Please design the bracket that carries a DC-link capacitor on a vertical panel. Datum: the capacitor's axis and the face it stands on.

- Capacitor: 76.9 mm across, on a 76 mm pad.
- Panel: four M5 screws, 90 mm across by 80 mm up, reachable with the capacitor in place. Heights are yours.
- Rods: four M4 self-clinching standoffs on a 62 mm square, 7.14 mm holes, heads flush underneath. Each pulls up with 310 N while the capacitor presses down.
- Top plate: its rear edge is 39 mm from the axis, 144.1 to 149.1 mm up, and needs a stop.
- A 7.6 mm cable tie, centred 134.5 mm up, lashes the capacitor to the bracket.

Shocks reach 10 g on 1.15 kg. The bracket also leads heat to the panel. Stay within 110 mm wide and 60 mm behind the axis, and under 150 g. We need 3,000 a year.

The capacitor needs a floor, a back and a stop near its top, and one folded sheet gives all three. I use 2.5 mm aluminium 5052-H32, laser cut and bent at a 2.5 mm inner radius. It conducts heat well and comes to about 120 g; steel of this thickness would weigh some 350 g.

The foot is 80 mm wide, which leaves 9 mm from each standoff's centre to the edge. Clamping puts an estimated 90 MPa in it. At 10 g downwards the bend sees 113 N x 45 mm over 83 mm³, 61 MPa.

The upright's inner face is 45 mm behind the axis. Its four ears spread to 100 mm and put the panel screws 45 mm to each side, so a driver passes the 38.5 mm radius of the capacitor.

A 32 mm tongue steps in by 6 mm to meet the plate's edge, and the tie wraps its straight part. Relief slots 3 mm wide free its lower bend from the shoulders.

CAD program (FreeCAD, mm):

```python
"""Bracket. The capacitor's axis is x = y = 0, and the panel lies towards -x.

Heights count from the foot's underside, 2.5 mm below the brief's datum, which is the foot's top face.
"""

from math import cos, pi, radians, sin, tan
import FreeCAD as App
import Part
from FreeCAD import Vector

SHEET, BEND_R = 2.5, 2.5
FOOT_W, FOOT_CLIP = 80, 5
UPRIGHT_X, UPRIGHT_H = -45, 123  # inner face, shoulder
EAR_SPAN, EAR_TIP, EAR_ROOT = 100, 13, 30
FIX_D, FIX_SPAN, FIX_Z = 5.5, 90, (33, 113)  # ISO 273 holes for M5 chassis screws
TONGUE_W, TONGUE_H, TONGUE_CLIP = 32, 154, 2
JOGGLE_Z, JOGGLE_ANGLE = 122, 35
RELIEF_W, RELIEF_DEPTH = 3, 5
PLATE_W = 78
ROD_D = 4
ROD_SPAN = 62
STANDOFF_D, STANDOFF_L, CLINCH_HEX = 7.12, 14, 7.9
CLINCH_HOLE = 7.14  # the standard hole for an M4 clinch standoff, +0.08/0: a 9/32 inch reamer
CLINCH_HEAD, CLINCH_NECK_D, CLINCH_NECK_TOP = 0.7, 6.2, 1.7
STANDOFF_BORE = 6.5
TONGUE_X = -PLATE_W / 2
JOGGLE_RISE = (TONGUE_X - UPRIGHT_X) / tan(radians(JOGGLE_ANGLE))
RODS = [(x * ROD_SPAN / 2, y * ROD_SPAN / 2) for x, y in ((-1, -1), (1, -1), (1, 1), (-1, 1))]


def upright_edge():
    """Corners (y, z) along one edge of the upright, from the lower ear to the top of the tongue."""
    side, tip, tongue, (low, high) = FOOT_W / 2, EAR_SPAN / 2, TONGUE_W / 2, FIX_Z
    clip = UPRIGHT_H - high - EAR_TIP / 2
    return [(side, low - EAR_ROOT / 2), (tip, low - EAR_TIP / 2), (tip, low + EAR_TIP / 2), (side, low + EAR_ROOT / 2),
            (side, high - EAR_ROOT / 2), (tip, high - EAR_TIP / 2), (tip, high + EAR_TIP / 2), (tip - clip, UPRIGHT_H),
            (tongue, UPRIGHT_H), (tongue, TONGUE_H - TONGUE_CLIP), (tongue - TONGUE_CLIP, TONGUE_H)]


def strip(corners, radius, thickness, width):
    """A bent strip about its middle line, with that inner bend radius."""
    middle = [Vector(x, -width / 2, z) for x, z in corners]
    normals = [Vector(a.z - b.z, 0, b.x - a.x).normalize() for a, b in zip(middle, middle[1:])]
    sides = []
    for offset in (-thickness / 2, thickness / 2):
        side = []
        start = middle[0] + normals[0] * offset
        for corner, n1, n2 in zip(middle[1:], normals, normals[1:]):
            turn = 1 if n1.cross(n2).y < 0 else -1
            bend = turn * (radius + thickness / 2)
            centre = corner + (n1 + n2) * (bend / (1 + n1.dot(n2)))
            a, m, b = [centre + n * (offset - bend) for n in (n1, (n1 + n2).normalize(), n2)]
            side += [Part.LineSegment(start, a).toShape(), Part.Arc(a, m, b).toShape()]
            start = b
        side.append(Part.LineSegment(start, middle[-1] + normals[-1] * offset).toShape())
        sides.append(side)
    first, last = [Part.LineSegment(p - n * (thickness / 2), p + n * (thickness / 2)).toShape()
                   for p, n in ((middle[0], normals[0]), (middle[-1], normals[-1]))]
    profile = Part.Wire(sides[0] + [last] + sides[1][::-1] + [first])
    return Part.Face(profile).extrude(Vector(0, width, 0))


def make_standoff():
    corner = CLINCH_HEX / 2 / cos(pi / 6)
    hexagon = [Vector(corner * cos(i * pi / 3), corner * sin(i * pi / 3), 0) for i in range(6)]
    head = Part.Face(Part.makePolygon(hexagon + hexagon[:1])).extrude(Vector(0, 0, CLINCH_HEAD))
    neck = Part.makeCylinder(CLINCH_NECK_D / 2, CLINCH_NECK_TOP)
    body = Part.makeCylinder(STANDOFF_D / 2, STANDOFF_L - CLINCH_NECK_TOP, Vector(0, 0, CLINCH_NECK_TOP))
    body = body.makeChamfer(0.3, [e for e in body.Edges if e.CenterOfMass.z > STANDOFF_L - 0.01])
    bore = Part.makeCylinder(ROD_D / 2, STANDOFF_BORE, Vector(0, 0, STANDOFF_L - STANDOFF_BORE))
    return head.multiFuse([neck, body]).removeSplitter().cut(bore)


clinched = True

back, front = UPRIGHT_X - SHEET / 2, TONGUE_X - SHEET / 2
angle = strip([(FOOT_W / 2, SHEET / 2), (back, SHEET / 2), (back, SHEET + 2 * BEND_R)], BEND_R, SHEET, FOOT_W)
angle = angle.makeChamfer(FOOT_CLIP, [e for e in angle.Edges
                                      if e.CenterOfMass.x > FOOT_W / 2 - 0.01 and e.Length < SHEET + 0.01])
root = UPRIGHT_H - RELIEF_DEPTH
tongue = strip([(back, root), (back, JOGGLE_Z), (front, JOGGLE_Z + JOGGLE_RISE), (front, TONGUE_H)], BEND_R, SHEET, TONGUE_W)
tongue = tongue.makeChamfer(TONGUE_CLIP, [e for e in tongue.Edges
                                          if e.CenterOfMass.z > TONGUE_H - 0.01 and e.Length < SHEET + 0.01])

# half of the upright, with the round-ended relief beside the tongue
relief_z = root + RELIEF_W / 2
outline = [(TONGUE_W / 2, relief_z), (0, relief_z), (0, SHEET + BEND_R), (FOOT_W / 2, SHEET + BEND_R), *upright_edge()[:-3],
           (TONGUE_W / 2 + RELIEF_W, UPRIGHT_H), (TONGUE_W / 2 + RELIEF_W, relief_z)]
points = [Vector(UPRIGHT_X, y, z) for y, z in outline]
relief = Part.Arc(points[-1], Vector(UPRIGHT_X, (TONGUE_W + RELIEF_W) / 2, root), points[0]).toShape()
half = Part.Face(Part.Wire(Part.makePolygon(points).Edges + [relief])).extrude(Vector(-SHEET, 0, 0))
for z in FIX_Z:
    half = half.cut(Part.makeCylinder(FIX_D / 2, SHEET + 2, Vector(UPRIGHT_X + 1, FIX_SPAN / 2, z), Vector(-1, 0, 0)))
upright = half.fuse(half.mirror(Vector(0, 0, 0), Vector(0, 1, 0))).removeSplitter()

bracket = angle.fuse(upright).fuse(tongue).removeSplitter()
if clinched:  # each standoff's head sinks in flush and drives the sheet into its groove
    fixing = make_standoff()
else:
    fixing = Part.makeCylinder(CLINCH_HOLE / 2, SHEET)
bracket = bracket.cut([fixing.translated(Vector(x, y, 0)) for x, y in RODS])

result = bracket
Part.show(result)
```
